When the user tightens a small knob, a telescope head must stop turning. The knob's M5 screw runs radially through the wall of a fixed hub and would bite into the painted spigot that turns inside; I want something between the two.

From the turning axis outward: the spigot's surface is at 28.8 mm, the hub's bore at 29.5 mm, and the M5 thread runs from there to 36.5 mm. The screw has a flat end. By hand it pushes with up to 500 N.

With the screw backed off, the spigot turns freely and the part stays where it is; it must not drop into the gap or jam there. It is put in from outside, ahead of the screw. Outdoor use, -10 to 40 °C, 30,000 a year.

A plain slug is enough. It has to pass down the M5 thread, whose crests leave about 4.1 mm, so it is 4 mm in diameter. At 2.5 mm long it is much larger than the 0.7 mm gap in every direction and cannot fall in. Pressed on the spigot, it still has 1.8 mm of its length guided in the hole.

Its small end is flat and the spigot is round, so 500 N first bears on a strip about 1.7 mm wide, with some 95 MPa at its middle. As the end beds in, this falls towards 42 MPa, the load spread over the full 12 mm². That is too much for a soft plastic over time, so I take glass-filled nylon, which is still kinder to paint than a steel screw end. It is injection moulded with one degree of draft, and the narrower end faces the spigot.

The part in FreeCAD (millimetres):

```python
"""Pan lock pad. Z = 0 is the end that the screw pushes; -Z points to the turning axis."""

import math

import FreeCAD as App
import Part
from FreeCAD import Vector

DRAFT = 1
LOCK_PAD = (4, 2.5)

d, length = LOCK_PAD

# A round boss that narrows along its way.
end_radius = d / 2 - length * math.tan(math.radians(DRAFT))
result = Part.makeCone(d / 2, end_radius, length, Vector(0, 0, 0), Vector(0, 0, -1))

Part.show(result)
```
